Between a small motor and the rest of its gear train, a toy robot needs a double gear that turns on a fixed 2 mm steel pin. The motor's pinion has 8 teeth of module 0.5 with a profile shift of +0.3; it lies 10.03 mm away, runs at 10,000 rpm and gives up to 2.6 mN m. This gear must turn four times slower. It drives a 35-tooth wheel with a shift of -0.3, 10.78 mm away, at 4.375:1. Measured from the seat that the gear stands on, the motor's pinion reaches up to 3.5 mm, the driven wheel lies from 2.6 to 5.2 mm, and the cover's seat is at 5.4 mm. The housing's wall is 8.6 mm from the pin's axis. The unit is greased and indoors, and each robot has three: 300,000 gears a year.

The ratios and centres give 32 teeth for the wheel and 8 for the pinion, both of module 0.5. The wheel's tip radius of 8.35 mm clears the housing by 0.25 mm.

Eight teeth are few, so the pinion has a shift of +0.3, which thickens their roots. The wheel has -0.3 to match the motor's pinion. The small teeth carry 2.6 x 4 / 2 mm = 5.2 N over the 2.6 mm of the driven wheel; with a form factor of 0.25 that is about 16 MPa, which acetal bears. It also runs well on steel at 2,500 rpm, so the bore of 2.12 mm needs no bush. The thinnest place is the 0.46 mm between that bore and the pinion's roots.

The wheel is 2 mm wide and the pinion 3.1 mm long, so 0.3 mm of end play remains. Both are injection moulded in one piece, which keeps them in line, with all teeth on the same side of the mould.

CAD program (CadQuery, mm):

```python
"""First cluster. z runs from the motor's face: the seat lies at z = 2.3, and the gear is drawn 0.1 above it."""

import math
import cadquery as cq

GEAR_RUN = 2.12
MODULE = 0.5
SHIFT = 0.3
STAGES = (8, 32), (8, 35), (8, 36)
PLANES = (2.4, 4.4), (4.9, 7.5), (8, 12.4)  # the three meshes


def sin(degrees):
    return math.sin(math.radians(degrees))


def cos(degrees):
    return math.cos(math.radians(degrees))


def tan(degrees):
    return math.tan(math.radians(degrees))


def polar(r, degrees):
    return r * cos(degrees), r * sin(degrees)


def gear(z, teeth, module=MODULE, shift=0.0, backlash=0.06, addendum=1.0):
    """The outline of a 20 degree involute spur gear at height z, a tooth on +x."""
    pitch = module * teeth / 2
    base, tip, root = pitch * cos(20), pitch + module * (addendum + shift), pitch - module * (1.25 - shift)

    def flank(r):
        pressure = math.acos(min(base / r, 1))
        half = (math.pi / 2 + 2 * shift * tan(20) - backlash / module) / teeth + tan(20) - math.radians(20)
        return math.degrees(half - math.tan(pressure) + pressure)

    middle, step = (base + tip) / 2, 360 / teeth
    outline = cq.Workplane("XY", origin=(0, 0, z)).moveTo(*polar(root, -flank(base)))
    for k in range(teeth):
        at = k * step
        outline = (
            outline.lineTo(*polar(base, at - flank(base)))
            .threePointArc(polar(middle, at - flank(middle)), polar(tip, at - flank(tip)))
            .lineTo(*polar(tip, at + flank(tip)))
            .threePointArc(polar(middle, at + flank(middle)), polar(base, at + flank(base)))
            .lineTo(*polar(root, at + flank(base)))
            .lineTo(*polar(root, at + step - flank(base)))
        )
    return outline.close()


stage = 0

(foot, top), (_, end) = PLANES[stage:stage + 2]
wheel = gear(foot, STAGES[stage][1], shift=-SHIFT).extrude(top - foot)
pinion = gear(top, STAGES[stage + 1][0], shift=SHIFT, addendum=0.9).extrude(end - top)

result = (
    wheel.union(pinion)
    .faces(">Z")
    .workplane(origin=(0, 0, end))
    .hole(GEAR_RUN)
    # The chamfer at the mouth of the bore
    .edges(cq.selectors.NearestToPointSelector((0, 0, foot)))
    .chamfer(0.3)
)
```
